Eight of the ten layers in a refrigerator condenser are this length of refrigerant tube, 1.6 million a year. Take the layer's middle as datum, x square to it, y along its passes and z across them. The previous layer's 4.76 mm tube ends at (-22, -53.5, 88.4) and the next begins at (0, 53.5, -88). Both joints lie along y and are brazed in sleeves that cover 5 mm of each tube. Fin wires are welded square across both faces over y = ±54. Spacer wires rest on passes at z = 22 and 44 at y = 56.5, and at z = -22 and -44 at y = -56.5. On two layers in eight, 15 mm rubber mounts grip the outer passes at z = 88, y = -44.5 and 21.5, and at z = -88, y = -44.5. The tube must hold 25 bar and keep a 3 mm passage. It is bent from 6 m bars.

The spacer wires and the two joints only line up with nine passes at 22 mm pitch, so each return bend has an 11 mm radius. The step of 22 mm to the previous layer takes the same radius, and one former makes every bend. Only the crossover leaves the flat.

I use mild steel tube, 4.76 mm with a 0.7 mm wall. The bore is 3.36 mm, and 25 bar gives 8.5 MPa of hoop stress. At 2.3 diameters the bends need no mandrel.

The passes are straight for 120 mm, so fins and spacer wires all land on straight tube. The crossover starts with a 7.5 mm straight leg: 5 mm goes into the sleeve and the bender's clamp holds the leg. The other end is left plain. The developed length is 1.39 m, so a 6 m bar gives four.

CAD program (CadQuery, mm):

```python
"""Middle tube."""

from math import radians, sin
import cadquery as cq

TUBE_D = 4.76
TUBE_WALL = 0.7
BEND_R = 11
PASS_L = 120
PASS_PITCH = 2 * BEND_R  # as wide as a crossover
PASSES = 9
LAYERS = 10
LAYER_H = (PASSES - 1) * PASS_PITCH
LEAN = 1  # degrees; each gap opens away from its crossover
LAYER_PITCH = PASS_PITCH + LAYER_H * sin(radians(LEAN))
FIN_PITCHES = [7] * 2 + [9] * 6 + [7] * 3 + [9] * 2  # front to back; wide where the mounts sit
JOINT_Y = sum(FIN_PITCHES) / 2  # at a layer's open corner, where the last pair of fins stops one pass short
CROSSOVER_LEG = 7.5  # straight and round for the bender's clamp and the sleeve
MOUNT_W = 24
BOTTOM_Z = MOUNT_W / 2


def layer_place(layer):
    """Origin in the middle of a layer, x square to it, z up along its fins."""
    x = (layer - (LAYERS - 1) / 2) * LAYER_PITCH
    return cq.Location((x, 0, BOTTOM_Z + LAYER_H / 2), (0, LEAN if layer % 2 else -LEAN, 0))


def tube_place(layer):
    """Every second tube is upside down, so the circuit runs down the first layer, up the second, and so on."""
    return layer_place(layer) * cq.Location((0, 0, 0), (180 * (layer % 2), 0, 0))


def joint_place(layer):
    """Where a layer's plain end meets the crossover of the next."""
    return tube_place(layer) * cq.Location((0, JOINT_Y, -LAYER_H / 2))


def tube_path(layer):
    """One middle layer about its own middle, in the direction of flow: crossover, passes, plain end."""
    middles = [cq.Vector(0, 0, LAYER_H / 2 - n * PASS_PITCH) for n in range(PASSES)]
    joint = cq.Vector((tube_place(layer).inverse * joint_place(layer - 1)).toTuple()[0])
    leg_end = joint - cq.Vector(0, CROSSOVER_LEG, 0)
    start = middles[0] - cq.Vector(0, JOINT_Y + CROSSOVER_LEG, 0)
    edges = [
        cq.Edge.makeLine(joint, leg_end),
        cq.Edge.makeTangentArc(leg_end, cq.Vector(0, -1, 0), start),
    ]
    for n in range(PASSES - 1):
        half = cq.Vector(0, (-1) ** n * PASS_L / 2, 0)
        upper, lower = middles[n] + half, middles[n + 1] + half
        edges.append(cq.Edge.makeLine(start, upper))
        edges.append(cq.Edge.makeTangentArc(upper, half, lower))
        start = lower
    edges.append(cq.Edge.makeLine(start, middles[-1] + cq.Vector(0, JOINT_Y, 0)))
    return joint, cq.Wire.assembleEdges(edges)


joint, path = tube_path(1)

result = (
    cq.Workplane("XZ", origin=joint.toTuple())
    .circle(TUBE_D / 2)
    .circle(TUBE_D / 2 - TUBE_WALL)
    .sweep(path)
)
```
